At the corners of a vehicle's sloping aluminium skirt, the main ribs spread apart. Between the rib on the corner's middle line and the next one, the gap, measured parallel to the deck's edge, grows to 136 mm at 128 mm out from that edge, and to 233 mm at the toe. A car's tyre may press there with 15 kN on 200 x 150 mm. Please halve that gap.

The new rib points away from the deck's corner, 20 degrees off the middle line and so 10 degrees off square to the deck's edge. The skin's underside is 124 mm above the road at the deck's edge and falls 0.28 mm per mm square to it. A toe bar, 23 to 33 mm above the road, starts 296 mm out from the edge. Under it lies an acetal wear strip, 8 mm thick, on which the skirt slides. With the skirt pressed down, the road is at 15 mm. Two per corner, six corners: 240 a year.

One more rib in the middle of the gap leaves about 110 mm of free skin on each side at the toe. It starts 130 mm from the corner. There it is only about 40 mm from the middle rib, and further in a welder could hardly reach between them.

It is 5 mm 6061, cut by laser and welded to the skin and the toe bar. The wedge is 183 mm long and falls from 70 mm deep to the toe, where it is notched round the bar and laps 13 mm over it.

The inner end hangs on the skin alone, so the skin bends most just there; that place needs a load test. The lower edge is 18 mm above the road, 3 mm clear when the skirt is down. If the skin sags further, the rib lands on the road and stops it. A 26 mm hole lightens the deep end.

The part in build123d (millimetres):

```python
"""Fan rib."""

import math
from build123d import *

SKIRT = 325
CLEARANCE = 15
PAD_T = 3
FLOOR_Z = CLEARANCE + PAD_T
SKIN_TOP, TOE_TOP = 124, 33  # the skin's underside at the deck and at the toe
FALL = (SKIN_TOP - TOE_TOP) / SKIRT
TOE_OUT = SKIRT + 1
TOE_W = 30
STRIP_T = 8
SKIRT_Z = CLEARANCE + STRIP_T
RIB_T = 5
FAN_TURN, FAN_START = 20, 130  # a rib on each side of a corner's middle line


def polar(r, degrees):
    return r * math.cos(math.radians(degrees)), r * math.sin(math.radians(degrees))


def make_rib(start, notch, under, holes):
    """A wedge under the skin, notched for the toe bar. Its lower edge stays off the road, level with the underside of the vehicle's floor, and rises at the toe to clear the wear strip."""
    toe = notch + 13
    with BuildPart() as rib:
        with BuildSketch():
            Polygon((start, FLOOR_Z), (notch - 2 * STRIP_T, FLOOR_Z), (notch, SKIRT_Z), (notch, TOE_TOP), (toe, TOE_TOP), (toe, under(toe)), (start, under(start)), align=None)
            for x, d in holes:
                with Locations((x, (under(x) + FLOOR_Z) / 2)):
                    Circle(d / 2, mode=Mode.SUBTRACT)
        extrude(amount=RIB_T)
    return rib.part


along, across = polar(1, 30 - FAN_TURN)
out = lambda x: x * along + RIB_T / 2 * across

result = make_rib(FAN_START, (TOE_OUT - TOE_W - out(0)) / along, lambda x: SKIN_TOP - FALL * out(x), [(175, 26)])
```
